Leads pass through a robot's forearm joint in a thin aluminium tube, 32 mm outside and 209 mm long, which is carried at one end only; this part holds that end in the middle of a steel plate. Heights run from the plate's back: the plate has a 60 mm bore, a reducer's flat-faced ring fills it up to 3 mm, and the next casting closes it at 14 mm and must not be touched. The tube's free length runs inside a spinning 35 mm bore without touching, and carries only the drag of four twisting leads. Each of the 300 robots built a year takes one.

The load is slight; what matters is that the tube runs true. The gap to the spinning bore is only (35 - 32) / 2 = 1.5 mm.

A plain ring turned from 6061 bar does it: 59.8 mm outside, 32.1 mm bore, 10 mm long. The small gaps are for adhesive, which joins the thin tube without screws or welding distortion. Left to itself, the tube could tilt by 0.1 mm over 10 mm in the collar, or 2 mm at the end of its free 199 mm. That would touch, so tube and collar are glued in a jig that holds them square.

The collar's back face then rests on the reducer's ring and sets the tube parallel to the axis. Its front ends at 13 mm, 1 mm short of the casting, which can therefore seat on the plate alone.

The model, in build123d:

```python
"""J4 tube collar. z = 0 is its back face, 3 mm above the plate's back."""

import math
from typing import NamedTuple
from build123d import *

X = Vector(1, 0, 0)
Y = Vector(0, 1, 0)
TAP_DRILL = {3: 2.5, 4: 3.3, 5: 4.2, 6: 5, 8: 6.8, 10: 8.5}
LEAD_IN = 0.5
DRILL_CONE = math.radians(70)  # half the point of a drill
NOTCH_W = 3


class StrainWave(NamedTuple):
    """A housed strain-wave unit with crossed-roller bearing; z runs from its output face toward its input."""
    out: float
    body: float
    spigot: float
    flange: float
    front: float
    rear: float
    length: float
    case_screws: tuple
    out_screws: tuple
    pilot: tuple
    shaft: tuple
    ratio: float
    grams: float


J4_UNIT = StrainWave(100, 115, 115, 140, 7, 16, 48, (128, 12, 5), (82, 8, 6), (60, 3), (45, 36, 66), 50, 3100)
J4_PLATE = (140, 11)
J4_TUBE = (32, 29)


def turned(profile, plane=Plane.XY, mode=Mode.ADD):
    """Revolves (radius, z) points about the normal of plane."""
    section = Plane(plane.origin, x_dir=plane.x_dir, z_dir=-plane.y_dir)
    return revolve(Face(Wire.make_polygon([section.from_local_coords(p) for p in profile])), Axis(plane.origin, plane.z_dir), mode=mode)


def drill(h, over=1):
    """Cuts a hole pattern; threads are plain, at their major diameter."""
    r, end = h.d / 2, h.depth + (0.5 if h.through else 0)
    top = [(0, h.sink[1] + over), (h.sink[0] / 2, h.sink[1] + over), (h.sink[0] / 2, 0), (r, 0)] if h.sink else [(0, over), (r, over)]
    if h.countersink:
        top = [(0, over), (h.countersink / 2 + over, over), (r, r - h.countersink / 2)]
    pilot = [(TAP_DRILL[h.d] / 2, -end), (TAP_DRILL[h.d] / 2, -h.drilled), (0, -h.drilled)] if h.drilled > end else [(0, -end - h.pointed * r / math.tan(DRILL_CONE))]
    tool = turned([*top, (r, -end), *pilot], mode=Mode.PRIVATE)
    add([seat * tool for seat in h.seats], mode=Mode.SUBTRACT)


def notch(n):
    extrude(long_hole(n.length, NOTCH_W, n.plane.offset(1)), n.depth + 1, dir=-n.plane.z_dir, mode=Mode.SUBTRACT)


def long_hole(length, width, plane, at=0):
    """A slot along the x of plane, its end centres from at to at + length."""
    a, b, r = X * at, X * (at + length), Y * width / 2
    return Face(Wire([Edge.make_line(a - r, b - r), Edge.make_three_point_arc(b - r, b + X * r.Y, b + r), Edge.make_line(b + r, a + r),
                      Edge.make_three_point_arc(a + r, a - X * r.Y, a - r)])).moved(plane.location)


def chamfered(points, size=LEAD_IN):
    """A profile with its outer corners broken."""
    out = []
    for a, b, c in zip(points[-1:] + points[:-1], points, points[1:] + points[:1]):
        u, v = Vector(b) - Vector(a), Vector(c) - Vector(b)
        s = min(size, u.length / 2.5, v.length / 2.5)
        convex = u.cross(v).Z > 0.9 * u.length * v.length and b[0] > 0
        out += [tuple(Vector(b) - u.normalized() * s)[:2], tuple(Vector(b) + v.normalized() * s)[:2]] if convex else [b]
    return out


def stepped(outside, inside, size=LEAD_IN):
    """A profile from (diameter, from z, to z) steps, outside and inside; no inside steps: solid."""
    out = [(d / 2, z) for d, *ends in outside for z in ends]
    back = [(d / 2, z) for d, *ends in inside or [(0, outside[0][1], outside[-1][2])] for z in ends]
    return chamfered(out + back[::-1], size)


def lathe_piece(profile, *patterns, mark=None):
    with BuildPart() as piece:
        turned(profile)
        for holes in patterns:
            drill(holes)
        if mark:
            notch(mark)
    return piece.part


COLLAR_L = J4_PLATE[1] - 1  # it ends short of the forearm root, which seats on the output plate alone
COLLAR_PROFILE = stepped([(J4_UNIT.pilot[0] - 0.2, 0, COLLAR_L)], [(J4_TUBE[0] + 0.1, 0, COLLAR_L)])

result = lathe_piece(COLLAR_PROFILE)
```
